The glue melter has a console on top of its cabinet, and this is the upright wall round its front and sides. Heights are from the workshop floor, depths from the cabinet's front.

Below, the cabinet is 390 mm wide with 35 mm round front corners, and ends at 609.25. A floor plate fits inside the wall between 610 and 616; it is 386 mm wide. Above comes a 2 mm roof. Its underside starts at 709.7 at the front, climbs at 30 degrees, runs level at 903, and turns down at the rear; both bends have a 28 mm inside radius. The roof's rear edge hangs to 850, at depth 463 to 465.

A removable rear panel lies against depth 463, held by M4 screws 181 mm either side of the middle, at 645 and 815. It must come off often without loose nuts. 60 a year, indoors.

One strip of 2 mm DC01 makes front, both sides and two rear flanges, so there are no upright seams to weld. It is laser cut flat, the flanges are bent, then the front corners are rolled to 35 mm outside to continue the cabinet's line.

The upper edge follows the roof's underside, and climbs round each front corner with the slope, so the roof lies on it ready for welding. The lower edge is at 610.75, which leaves an even 1.5 mm seam above the cabinet.

The rear flanges are 22 mm wide. Each has two 5.4 mm holes for self-clinching M4 nuts, so the panel's screws always find a thread. The flanges stop at 840, 10 mm below the roof's rear edge. From 840 to 846 the sides end at depth 457, which clears the flanges' bends. Above 846 they run on flat to depth 463, cut to the roof's bend, so they meet the roof's rear edge for welding and only a 6 mm relief stays open over each flange. Sides that ended at 457 all the way up would leave an open slot at each side, 6 mm wide, from 840 up to the roof's rear bend at about 892, and that is too wide to weld. Cut edges are brushed before powder coating.

The part in FreeCAD (millimetres):

```python
"""Console wall."""

import math
import FreeCAD as App
import Part
from FreeCAD import Vector

SHEET_BREAK = 0.3
CLINCH = {3: (4.2, 6.3, 1.5), 4: (5.4, 7.9, 2)}  # self-clinching nuts: hole, body, height


def polar(r, angle, z=0):
    return Vector(r * math.cos(math.radians(angle)), r * math.sin(math.radians(angle)), z)


def block(x, y, z):
    """A block between limits in x, y and z."""
    return Part.makeBox(abs(x[1] - x[0]), abs(y[1] - y[0]), abs(z[1] - z[0]), Vector(min(x), min(y), min(z)))


def both(size):
    return (-size / 2, size / 2)


def outline_of(points):
    """A face within points (u, v); (u, v, radius) is a rounded corner."""
    spots = [Vector(p[0], p[1], 0) for p in points]
    corners = []
    for k, point in enumerate(points):
        here = spots[k]
        if len(point) == 2:
            corners.append((here, None, here))
            continue
        radius = point[2]
        before = (spots[k - 1] - here).normalize()
        after = (spots[(k + 1) % len(spots)] - here).normalize()
        half = before.getAngle(after) / 2
        reach = radius / math.tan(half)
        middle = here + (before + after).normalize() * (radius / math.sin(half) - radius)
        corners.append((here + before * reach, middle, here + after * reach))
    edges = []
    for k, (start, middle, end) in enumerate(corners):
        if middle is not None:
            edges.append(Part.Arc(start, middle, end).toShape())
        edges.append(Part.LineSegment(end, corners[(k + 1) % len(corners)][0]).toShape())
    return Part.Face(Part.Wire(edges))


def prism(plane, points, length):
    solid = outline_of(points).extrude(Vector(0, 0, length))
    solid.Placement = plane
    return solid


def break_edges(part, size=SHEET_BREAK):
    """Chamfers the cut edges of the outer side of the sheet, round all its bends. Round holes stay square."""
    side = []
    for face in part.Faces:
        c = face.CenterOfMass
        if isinstance(face.Surface, Part.Cylinder):
            outer = min(abs(face.Surface.Radius - r) for r in (CABINET_R, 2 * CABINET_T)) < 0.01
        else:
            outer = (abs(abs(c.x) - CABINET_W / 2) < 0.01 or abs(c.y) < 0.01
                     or (abs(c.y - REAR_Y) < 0.01 and c.z < CONSOLE_FLANGE_TOP))
        if outer:
            side.append(face)
    rims = [edge for face in side for edge in face.OuterWire.Edges]
    # an edge shared by two outer faces is only the start of a bend
    edges = [edge for edge in rims if sum(edge.isSame(other) for other in rims) == 1]
    return part.makeChamfer(size, edges)


def across(x):
    """The plane at x in which u is y and v is z."""
    return App.Placement(Vector(x, 0, 0), App.Rotation(Vector(1, 1, 1), 120))


def flat(z, x=0, y=0):
    return App.Placement(Vector(x, y, z), App.Rotation())


CABINET_W, CABINET_D, CABINET_R, CABINET_T, CABINET_TOP = 390, 465, 35, 2, 905
SEAM_Z, SEAM_GAP, CREASE_Z, SLOPE, TOP_R, TOP_SKIRT_Z = 610, 1.5, 712, 30, 30, 850  # the console's upper side edges are welded square
REAR_Y, REAR_FLANGE = CABINET_D - CABINET_T, 22
REAR_SCREWS = [(x, z) for x in both(CABINET_W - 28) for z in (125, 290, 330, 575, 645, 815)]
CONSOLE_HOLES = [Vector(x, REAR_Y, z) for x, z in REAR_SCREWS if z > SEAM_Z]
OUT_X, IN_X, FLANGE_X = CABINET_W / 2, CABINET_W / 2 - CABINET_T, CABINET_W / 2 - REAR_FLANGE
WRAP = [(-FLANGE_X, REAR_Y), (-OUT_X, REAR_Y, 2 * CABINET_T), (-OUT_X, 0, CABINET_R),
        (OUT_X, 0, CABINET_R), (OUT_X, REAR_Y, 2 * CABINET_T), (FLANGE_X, REAR_Y),
        (FLANGE_X, REAR_Y - CABINET_T), (IN_X, REAR_Y - CABINET_T, CABINET_T), (IN_X, CABINET_T, CABINET_R - CABINET_T),
        (-IN_X, CABINET_T, CABINET_R - CABINET_T), (-IN_X, REAR_Y - CABINET_T, CABINET_T), (-FLANGE_X, REAR_Y - CABINET_T)]
RISE = math.tan(math.radians(SLOPE))
UNDER_CREASE = CREASE_Z - CABINET_T / math.cos(math.radians(SLOPE))  # where the top's underside meets the front
CONSOLE_Z, CONSOLE_FLANGE_TOP = SEAM_Z + SEAM_GAP / 2, TOP_SKIRT_Z - 10
FLANGE_RELIEF = 6  # over each rear flange, and as deep, so that it clears the bend
RELIEF_TOP = CONSOLE_FLANGE_TOP + FLANGE_RELIEF  # above it the sides run on flat to the roof's rear edge
CONSOLE_SIDE = [(0, UNDER_CREASE), ((CABINET_TOP - CABINET_T - UNDER_CREASE) / RISE, CABINET_TOP - CABINET_T, TOP_R - CABINET_T),
                (REAR_Y, CABINET_TOP - CABINET_T, TOP_R - CABINET_T), (REAR_Y, RELIEF_TOP)]


def corner_height(angle):
    """Height of the console wall's edge, that far round a front corner."""
    return UNDER_CREASE + CABINET_R * (1 - math.cos(math.radians(angle))) * RISE


brushed = True

wall = prism(flat(CONSOLE_Z), WRAP, CABINET_TOP - CONSOLE_Z)
over, straight = CABINET_TOP + 10, CABINET_W / 2 - CABINET_R
wall = wall.cut(block(both(CABINET_W + 2), (REAR_Y - FLANGE_RELIEF, CABINET_D), (CONSOLE_FLANGE_TOP, over)))
# the flat ends of the sides, which the roof's outline then trims
ends = [block((side * IN_X, side * OUT_X), (REAR_Y - FLANGE_RELIEF, REAR_Y), (RELIEF_TOP, CABINET_TOP)) for side in (-1, 1)]
wall = wall.multiFuse(ends).removeSplitter()
wall = wall.cut(block(both(2 * straight), (-1, CABINET_R), (UNDER_CREASE, over)))
wall = wall.cut(prism(across(-CABINET_W), [(CABINET_R, over), (CABINET_R, corner_height(90)), *CONSOLE_SIDE[1:],
                                           (CABINET_D + 10, RELIEF_TOP), (CABINET_D + 10, over)], 2 * CABINET_W))
for side in (-1, 1):  # round each corner the edge climbs, square to the sheet
    centre = Vector(side * straight, CABINET_R, 0)
    cuts = []
    for a in range(0, 91, 10):
        corners = [(CABINET_R - 8, corner_height(a)), (CABINET_R + 6, corner_height(a)), (CABINET_R + 6, over), (CABINET_R - 8, over)]
        points = [centre + polar(r, side * a - 90, z) for r, z in corners]
        cuts.append(Part.makePolygon(points + points[:1]))
    wall = wall.cut(Part.makeLoft(cuts, True, False, False, 8))
for spot in CONSOLE_HOLES:
    wall = wall.cut(Part.makeCylinder(CLINCH[4][0] / 2, CABINET_T, spot, Vector(0, -1, 0)))
wall = wall.Solids[0]
if brushed:
    wall = break_edges(wall)

result = wall
Part.show(result)
```
